- Fixed centre of a drone's outrunner motor; carries stator and bearings.
- Heights are from the mounting face.
- Below: a flat plate with four M4 screws on a 40 mm circle.
- Stator: bore 53.1, height 9.5 to 17.5. Its windings begin at radius 29.8.
- Two bearings 15 x 28 x 7; the upper one's top is at 19. The lower one is fitted from below, with its foot at 0.1. A 4.9 mm spacer between them bears on their outer rings.
- Above, turning: a 19 mm shaft collar at 19.9 and the rotor's roof at 22.
- Loads: 66 N pulling the shaft upward, 2.3 N m on the stator.
- Cooling air must reach the windings from the middle.
- Outdoors, open to rain; 600 a year.

Stator and bearings must share one axis, so I turn both seats on one piece of 6061-T6 and mill the openings afterwards.

The hub is 32 mm outside with a 27.98 mm bore, a light press for the bearings. Both go in from below. The bore ends at height 19 in a lip of 25 mm, and this lip takes the 66 N, since thrust pushes the bearings up against it. The hub stops at 20.5, which leaves 1.5 mm under the rotor's roof; the shaft's collar turns inside the lip.

A thin outer ring, 53 over 50 mm, carries the stator against a 55 mm shoulder that stays inside the windings.

Four windows leave 8 mm spokes between hub and ring and let air up the middle. They cut through the foot's rim, leaving four separate feet. The spokes lie at 45 degrees, so each holds one M4 thread, 7.5 mm long.

CAD program (build123d, mm):

```python
"""Motor base. Hub for the bearings, four feet, and the ring that carries the stator. The mounting face is at z = 15."""

import math
from build123d import *

PLATE_Z = 12.5
PLATE_T = 2.5
BASE_Z = PLATE_Z + PLATE_T
MOTOR_PCD = 40  # motor face: four M4 on 40
BASE_FOOT_D, BASE_FOOT_T, BASE_HUB_D, BASE_RING_ID, BASE_SEAT_D, BASE_SHOULDER_D = 48, 6, 32, 50, 53, 55
BEARING_SEAT = 27.98
BASE_WEB_TOP, BASE_SPOKE, WINDOW_CORNER = 22.5, 8, 3.5
BEARING_TOP, BASE_TOP, BASE_LIP_D = 34, 35.5, 25
STATOR_Z = 24.5
STATOR_H = 8


def polar(radius, angle):
    return radius * math.cos(math.radians(angle)), radius * math.sin(math.radians(angle))


def circle_of(diameter, count=4, first=45):
    return [polar(diameter / 2, first + 360 * k / count) for k in range(count)]


def turned(*outline):
    """The solid of revolution about z of a closed outline of (radius, z); a third number rounds that corner."""
    with BuildPart() as part:
        with BuildSketch(Plane.XZ) as section:
            Polygon(*[corner[:2] for corner in outline], align=None)
            for r, z, radius in (corner for corner in outline if len(corner) > 2):
                fillet(section.vertices().sort_by_distance((r, z))[0], radius)
        revolve(axis=Axis.Z)
    return part.part


def sectors(inner, outer, web, count, corner):
    """The windows of a spoked wheel; one spoke lies along x."""
    with BuildSketch() as windows:
        Circle(outer)
        Circle(inner, mode=Mode.SUBTRACT)
        with PolarLocations(outer / 2 + 1, count):
            Rectangle(outer + 2, web, mode=Mode.SUBTRACT)
        fillet(windows.vertices(), corner)
    return windows.sketch


def base_windows():
    return sectors(BASE_HUB_D / 2 + 0.4, BASE_RING_ID / 2 - 0.4, BASE_SPOKE, 4, WINDOW_CORNER).rotate(Axis.Z, 45)


seat, step, hub, top = BEARING_SEAT / 2, BASE_Z + BASE_FOOT_T, BASE_HUB_D / 2, STATOR_Z + STATOR_H
with BuildPart() as base:
    add(turned((seat + 0.3, BASE_Z), (BASE_FOOT_D / 2, BASE_Z), (BASE_FOOT_D / 2, step), (BASE_SHOULDER_D / 2, step), (BASE_SHOULDER_D / 2, STATOR_Z), (BASE_SEAT_D / 2, STATOR_Z), (BASE_SEAT_D / 2, top - 0.4), (BASE_SEAT_D / 2 - 0.4, top),
               (BASE_RING_ID / 2, top), (BASE_RING_ID / 2, BASE_WEB_TOP), (hub, BASE_WEB_TOP), (hub, BASE_TOP), (BASE_LIP_D / 2, BASE_TOP), (BASE_LIP_D / 2, BEARING_TOP), (seat, BEARING_TOP), (seat, BASE_Z + 0.3)))
    extrude(base_windows(), amount=BASE_WEB_TOP + 1, mode=Mode.SUBTRACT)
    with Locations(*[(x, y, BASE_TOP) for x, y in circle_of(MOTOR_PCD)]):
        Hole(4 / 2)

result = base.part
```
